This is the floor of a cleaning robot's dock; the tower stands on it and mops are washed in it. Datum: x back from the tower's front, y across, z from the base's lower rim, mm.
- Tower legs stand at z 22 on (59, ±158.5) and (150, ±155), screwed from below.
- Wash tray: 142 wide band round (57, ±68.5), underside z 5.
- Drain cover at z 22, x 137–156, y ±16.5; its pipe at (146, −8.5) ends at z 4.4.
- Screwed on top: contact block (143, ±36), front face x 133; dryer duct (169, ±101); pumps (132 and 188, ±128); valve (114, 125 and 157).
- Rear housing: inner face x 203.5 above z 26.5, no nearer than x 218.5 below that; screws at y −12 and 112, z 38.
- Ramp: rear wall x −48.3 to −45, slotted 31 wide and 2 high from the floor at y ±60.
- Parked tyres: 70 diameter, axle x −48, z 49.4, y ±(108–128).
- Housing jambs: y ±166.5 from x 4.
- Four feet, 10 × 3. Load 170 N. Warm dirty water. 50,000 a year.

The base must hold water low down and carry a tower, so it is one ABS moulding with 3.5 mm walls: a deck at z 22 with the basin sunk into it. The basin floor at z 5 leaves 2.5 mm under its wall, as the feet hold z 0 1 mm off the ground. The sump goes down to z 3, so the pipe's end has 1.4 mm of water way; its floor is thinned to 2.5 mm and still clears the ground by 1.5.

Cross ribs under the deck reach down to z 2. The feet sit under hollow posts; if the dock rocks on two of them, 85 N on about 90 mm² is under 1 MPa. The posts end at z 2, so that the 3 mm feet stand 1 mm proud of the base's rim at z 0. Under posts that end at z 3 they would be level with the rim, and the dock would stand on hard ABS and could slide when the robot backs in. The tongues lift the ramp's rear edge by the same 1 mm, so the tyres keep their height over the deck. The ramp's designer is asked for rubber pads 1 mm thick under its front edge; without them the parked robot would tip, and meet the contact block about 1 mm high.

At x −25 a parked tyre is at z 23, just above the deck, so two wheel seats run back to there. Two upturned tongues hook behind the ramp's wall, and the ramp lifts off. Low stops locate the contact block. The mould opens vertically; only the two rear screw holes need a slide. The basin's floor meets its side in a fillet of half the wall's thickness, which also rinses clean.

CAD program (CadQuery, mm):

```python
"""Dock base."""

import math
import cadquery as cq

DRAFT = 0.6
LARGE = dict(clear=3.2, pilot=2.3, depth=9.5, boss=6.2)  # 2.9 x 9.5 thread-forming screw
SKIN = 2.5
WHEEL_Y = 118
PAD_X = 105
PAD_Y = 68.5
DOCK_WALL = 3.5
RECESS_X = 207
REAR_SCREWS = [(y, z) for y in (-12, 112) for z in (38, 115)]
RAMP_X = (-219, -45)
RAMP_Y = 170
RAMP_Z = (2, 14.5)
BASE_Z, BASE_END, BASIN_Z, BASIN_R, RAMP_HOOK_Y = 22, 217, 5, 72, (-60, 60)
DOCKED_X = -48
LINER_LEGS = [(x, s * y) for x, y in ((59, 158.5), (150, 155)) for s in (-1, 1)]
BLOCK_X, BLOCK_Y, BLOCK_FEET = 133, 50, [(143, -36), (143, 36)]
SUMP_X = (120, 153)
SUMP_Y = 14
SUMP_Z = 3
DRYER_SCREWS = [(169, -101), (169, 101)]
DOCK_UNITS = {"feed": (160, 128, BASE_Z, 0, 28), "air": (160, -128, BASE_Z, 0, 28), "valve": (114, 141, BASE_Z, 90, 16)}  # x, y, z, angle, ear
FEET = [(x, s * y) for x, y in ((-12, 132), (203, 152)) for s in (-1, 1)]

x0, under = RAMP_X[1], BASE_Z - DOCK_WALL


def polar(radius, angle, about=(0, 0)):
    return about[0] + radius * math.cos(math.radians(angle)), about[1] + radius * math.sin(math.radians(angle))


def unit_ears(name):
    x, y, _, angle, ear = DOCK_UNITS[name]
    return [polar(s * ear, angle, (x, y)) for s in (-1, 1)]


def level(z, x=0):
    return cq.Workplane("XY", origin=(x, 0, z))


def rounded_rect(length, width, radius):
    return cq.Sketch().rect(length, width).vertices().fillet(radius)


def rooted(solid):
    """The solid hanging from the underside, with a fillet round its root."""
    ground = level(under).box(1000, 1000, 100, centered=(True, True, False))
    root = cq.selectors.BoxSelector((-100, -200, under - 0.001), (200, 200, under + 0.001))
    return ground.union(solid).edges(root).fillet(DOCK_WALL / 2).cut(ground)


def plan(i):
    """The block within the rim, i inside it: a wide front and a longer, narrower back."""
    front = level(0, (x0 + 3.5) / 2).rect(3.5 - x0 - 2 * i, 2 * (RAMP_Y - i)).extrude(30, taper=DRAFT)
    start, end = -20, BASE_END - i
    back = (
        level(0, (start + end) / 2)
        .placeSketch(rounded_rect(end - start, 2 * (166 - i), 6 - i))
        .extrude(30, taper=DRAFT)
    )
    return front.union(back)


def sill(i):
    """Everything below the top and its sloping front edge."""
    return (
        cq.Workplane("XZ")
        .polyline([
            (x0 - 1, -1),
            (230, -1),
            (230, BASE_Z - i),
            (x0 + 11 + i / 3, BASE_Z - i),
            (x0 - 1, RAMP_Z[1] - 0.7 - 1.2 * i),
        ])
        .close()
        .extrude(200, both=True)
    )


def wheel_seats(i, z0, z1):
    return (
        level(z0, x0 + 7.5 + i / 2)
        .pushPoints([(0, 8 - WHEEL_Y), (0, WHEEL_Y - 8)])
        .rect(25 + i, 40 + 2 * i)
        .extrude(z1 - z0, taper=DRAFT)
    )


def basin(grow, z0, z1, radius):
    r = BASIN_R + grow
    return (
        level(z0, DOCKED_X + PAD_X)
        .slot2D(2 * (PAD_Y + r), 2 * r, 90)
        .extrude(z1 - z0, taper=DRAFT)
        .faces("<Z")
        .edges()
        .fillet(radius)
    )


def sump(grow, z0, z1):
    return (
        level(z0, sum(SUMP_X) / 2)
        .placeSketch(rounded_rect(SUMP_X[1] - SUMP_X[0] + 2 * grow, 2 * (SUMP_Y + grow), 5 + grow))
        .extrude(z1 - z0, taper=DRAFT)
    )


base = plan(0).intersect(sill(0)).cut(plan(DOCK_WALL).intersect(sill(DOCK_WALL)))
# the edges round the ceiling of the hollow
ceiling = cq.selectors.BoxSelector((x0 + 2, -168, 1), (BASE_END - 2, 168, BASE_Z - 2), boundingbox=True)
base = base.edges(ceiling).fillet(DOCK_WALL / 2)
base = base.union(wheel_seats(DOCK_WALL, under + 1, RAMP_Z[1] - DOCK_WALL).intersect(plan(1)).intersect(sill(1)))
base = base.cut(wheel_seats(0, BASE_Z + 1, RAMP_Z[1] + 0.1))

# Basin, ribs and bosses
base = base.union(rooted(basin(DOCK_WALL, under, BASIN_Z - DOCK_WALL, 1.5 * DOCK_WALL)))
base = base.union(rooted(sump(3, under, SUMP_Z - SKIN)))
base = base.cut(basin(0, BASE_Z, BASIN_Z, DOCK_WALL / 2))
base = base.cut(sump(0, BASE_Z, SUMP_Z))

# the contact block stands against these
stop_y = (30 + BLOCK_Y - 3) / 2
base = base.union(
    level(BASE_Z)
    .pushPoints([(BLOCK_X - 1.2, -stop_y), (BLOCK_X - 1.2, stop_y)])
    .rect(2.2, BLOCK_Y - 3 - 30)
    .extrude(3, taper=DRAFT)
)

base = base.union(
    level(under).pushPoints([(x, 0) for x in (-23, 159, 177, 196)]).rect(2, 330).extrude(2 - under, taper=DRAFT)
)
base = base.union(level(under).pushPoints([(187, -60), (187, 60)]).rect(56, 2).extrude(2 - under, taper=DRAFT))

# the feet, 3 thick, stand 1 proud of the rim
base = base.union(level(under).pushPoints(FEET).circle(14 / 2).extrude(2 - under, taper=DRAFT))
base = base.cut(level(BASE_Z).pushPoints(FEET).circle(9 / 2).extrude(4.4 - BASE_Z, taper=DRAFT))

base = base.union(level(0).pushPoints([(x0 - 3, y) for y in RAMP_HOOK_Y]).rect(8, 30).extrude(2))
base = base.union(level(2).pushPoints([(x0 - 5.4, y) for y in RAMP_HOOK_Y]).rect(3.2, 30).extrude(5, taper=DRAFT))

spots = BLOCK_FEET + DRYER_SCREWS + [p for name in ("feed", "air", "valve") for p in unit_ears(name)]
base = base.union(
    level(under).pushPoints(spots).circle(LARGE["boss"] / 2).extrude(BASE_Z - 10.5 - under, taper=DRAFT)
)
base = base.cut(level(BASE_Z).pushPoints(spots).circle(LARGE["pilot"] / 2).extrude(-LARGE["depth"]))
base = base.cut(level(under).pushPoints(LINER_LEGS).circle(LARGE["clear"] / 2).extrude(DOCK_WALL))

for y, z in REAR_SCREWS[::2]:
    base = base.union(
        level(BASE_Z).center(RECESS_X - DOCK_WALL - 5, y).rect(10, 5.6).extrude(z + 4 - BASE_Z, taper=DRAFT)
    )
base = base.cut(
    cq.Workplane("YZ", origin=(RECESS_X - DOCK_WALL - 8, 0, 0))
    .pushPoints(REAR_SCREWS[::2])
    .circle(LARGE["pilot"] / 2)
    .extrude(50)
)

result = base
```
